Ahead of the pilot and above shoulder height, the side pillar of a one-man multicopter bends inward to reach the roof. Design that upper length for the right-hand side.

- Datum: floor under the cross beam; x left, y aft, z up, in mm.
- It starts at (−300, −362, 862), on top of a 30 mm square post with a 2 mm wall, which leans aft 24.7° in the plane x = −300 and has two faces parallel to that plane.
- It ends at (−222, −340, 1095), against the level underside of a 60 mm wide roof arm. The arm runs forward and outward at 25° to the y axis, and its middle line passes over (−224, −340).
- The outside must run on from the post without a step, because hands slide along it.
- A pilot may hang 900 N on the joint with the post; the post is 0.445 m long.
- Welding is by hand. 20 a year.

For the outside to run on, this has to be the post's own section, 30 × 30 × 2 in 6061-T6. Two lengths of 0.445 and 0.247 m loaded at their joint give 900 × 0.445 × 0.247/0.692 = 143 N m, or 73 MPa over 1.96 cm³. Welded metal stands about 115.

The tube's roll about its own axis matters as much as the cut. The turn is out of the post's plane, so a tube rolled any other way would meet it with twisted corners. I set its faces as the mirror image of the post's in the mitre plane, and all four edges then meet. The upper end is cut level, about 19° off the tube's square, and lands near the middle of the arm's underside, with room for weld on both sides. Both ends are compound saw cuts.

The part in build123d (millimetres):

```python
"""Door head right, drawn along its own axes: the origin is the brief's point (-300, -362, 862), x runs up the tube to the roof arm, y points inboard and z aft."""

import math
from dataclasses import dataclass
from build123d import *

X = Vector(1, 0, 0)
Z = Vector(0, 0, 1)
UP = (Align.CENTER, Align.CENTER, Align.MIN)
ARM = 60
FRAME_WIDTH = 30
WALL = 2
TUBE_30 = (30, 30, WALL)
ARM_Z = 1125
ROOF_Z = ARM_Z - ARM / 2
FRAME_IN = 125
FRAME_OUT = FRAME_IN + FRAME_WIDTH
SIDE_OUT = 315
SIDE_X = SIDE_OUT - FRAME_WIDTH / 2
ZIGZAG, ZIGZAG_DEPTHS, BOARD_RAKE = [(421, 386), (-160, 386), (-336, 324), (-522, 426), (-756, 344)], (80, 55, 40, 40), 28
NOSE_BEAM_END = (FRAME_OUT, -902, 312)
CRANKED_PILLAR = ((SIDE_X, -548, 458), (SIDE_X, -362, 862), (222, -340, ROOF_Z))


def sin(angle):
    return math.sin(math.radians(angle))


def cos(angle):
    return math.cos(math.radians(angle))


def tan(angle):
    return math.tan(math.radians(angle))


def unit(vector):
    return Vector(vector).normalized()


def meet(a, b, plane):
    """Where the line through a and b passes through a plane."""
    return a + (b - a) * ((plane.origin - a).dot(plane.z_dir) / (b - a).dot(plane.z_dir))


def cut_at(point, normal):
    return Plane(origin=point, z_dir=normal)


def bisector(a, corner, b):
    return cut_at(corner, unit(corner - a) + unit(b - corner))


def reflected(vector, plane):
    return vector - plane.z_dir * (2 * vector.dot(plane.z_dir))


@dataclass(frozen=True)
class Tube:
    """A sawn length along the x axis of its plane; each end has a mitre and a bevel."""

    section: tuple
    plane: Plane
    length: float
    start: tuple
    end: tuple

    def at(self, x, y=0, z=0):
        return self.plane.from_local_coords((x, y, z))

    def face(self, y=0, z=0):
        """The plane of one of the four outer faces."""
        return cut_at(self.at(0, y * self.section[0] / 2, z * self.section[1] / 2), self.plane.y_dir * y + self.plane.z_dir * z)

    def station(self, y):
        """How far along the tube its axis reaches that y."""
        return (y - self.plane.origin.Y) / self.plane.x_dir.Y

    @property
    def ends(self):
        """The normals of the two cuts, pointing into the tube."""
        return [Vector(way, -way * tan(mitre), -way * tan(bevel)).normalized() for way, (mitre, bevel) in ((1, self.start), (-1, self.end))]


def tube(section, a, b, cut_a=None, cut_b=None, across=X):
    """The tube on the line a to b between two cutting planes (square, if left out), its width lying toward `across`."""
    a, b = Vector(a), Vector(b)
    axis = unit(b - a)
    cuts = [cut_a or cut_at(a, axis), cut_b or cut_at(b, axis)]
    start, end = (meet(a, b, cut) for cut in cuts)
    plane = Plane(origin=start, x_dir=axis, z_dir=axis.cross(across))
    angles = [tuple(math.degrees(math.atan(-cut.z_dir.dot(side) / cut.z_dir.dot(axis))) for side in (plane.y_dir, plane.z_dir)) for cut in cuts]
    return Tube(section, plane, (end - start).length, *angles)


def ring(x, corners, depths, first, last, inward=1):
    """Tubes mitred end to end in an upright plane. The corners (y, z) are those of one edge; each mitre runs from there to the other edge's corner."""
    points = [Vector(x, *corner) for corner in corners]
    normals = [unit(b - a).cross(X) * inward for a, b in zip(points, points[1:])]
    cuts = [first]
    for k in range(1, len(depths)):
        before = points[k] + normals[k - 1] * depths[k - 1]
        inner = meet(before, before + points[k] - points[k - 1], cut_at(points[k] + normals[k] * depths[k], normals[k]))
        cuts.append(cut_at(points[k], (inner - points[k]).cross(X)))
    cuts.append(last)
    return [tube((FRAME_WIDTH, depth, WALL), points[k] + normals[k] * (depth / 2), points[k + 1] + normals[k] * (depth / 2), cuts[k], cuts[k + 1]) for k, depth in enumerate(depths)]


UNDER_ROOF = cut_at(Z * ROOF_Z, Z)
SILL_WAY = unit(Vector(0, *ZIGZAG[4]) - Vector(0, *ZIGZAG[3]))
SILL_END = Vector(SIDE_X, *ZIGZAG[4]) + SILL_WAY.cross(X) * (ZIGZAG_DEPTHS[3] / 2)
SILL_MITRE = bisector(SILL_END - SILL_WAY, SILL_END, Vector(NOSE_BEAM_END))
SIDE_BOARD, FALLING_BEAM, RISING_BEAM, SILL = ring(SIDE_X, ZIGZAG, ZIGZAG_DEPTHS, cut_at((0, *ZIGZAG[0]), (0, cos(BOARD_RAKE), -sin(BOARD_RAKE))), SILL_MITRE)
CRANK_MITRE = bisector(*map(Vector, CRANKED_PILLAR))
DOOR_POST = tube(TUBE_30, *CRANKED_PILLAR[:2], SILL.face(z=1), CRANK_MITRE)
DOOR_HEAD = tube(TUBE_30, *CRANKED_PILLAR[1:], CRANK_MITRE, UNDER_ROOF, reflected(DOOR_POST.plane.y_dir, CRANK_MITRE))


def drill(bores):
    """Cuts holes in the part that is being built."""
    for size in sorted({(bore.d, bore.depth) for bore in bores}):
        with Locations(*[Plane(origin=bore.at, z_dir=bore.along) for bore in bores if (bore.d, bore.depth) == size]):
            Cylinder(size[0] / 2, size[1], align=UP, mode=Mode.SUBTRACT)


def sawn(member, bores=(), *ports):
    """A length of tube with both ends cut, then drilled and slotted."""
    *outside, wall = member.section
    spare = 2 * sum(outside)
    with BuildPart() as part:
        with BuildSketch(Plane.YZ.offset(-spare)):
            if len(outside) == 1:
                Circle(outside[0] / 2)
                Circle(outside[0] / 2 - wall, mode=Mode.SUBTRACT)
            else:
                Rectangle(*outside)
                Rectangle(outside[0] - 2 * wall, outside[1] - 2 * wall, mode=Mode.SUBTRACT)
        extrude(amount=member.length + 2 * spare)
        for x, normal in zip((0, member.length), member.ends):
            split(bisect_by=cut_at((x, 0, 0), normal), keep=Keep.TOP)
        drill(bores)
        for port in ports:
            with BuildSketch(Plane(origin=port.at, x_dir=X, z_dir=port.normal)):
                RectangleRounded(port.length, port.width, port.radius, rotation=port.turn)
            extrude(amount=-wall, mode=Mode.SUBTRACT)
    return part.part


def make_door_head_left():
    return sawn(DOOR_HEAD)


shape = make_door_head_left()

with BuildPart() as part:
    add(shape)
    mirror(about=Plane.XZ, mode=Mode.REPLACE)

result = part.part
```
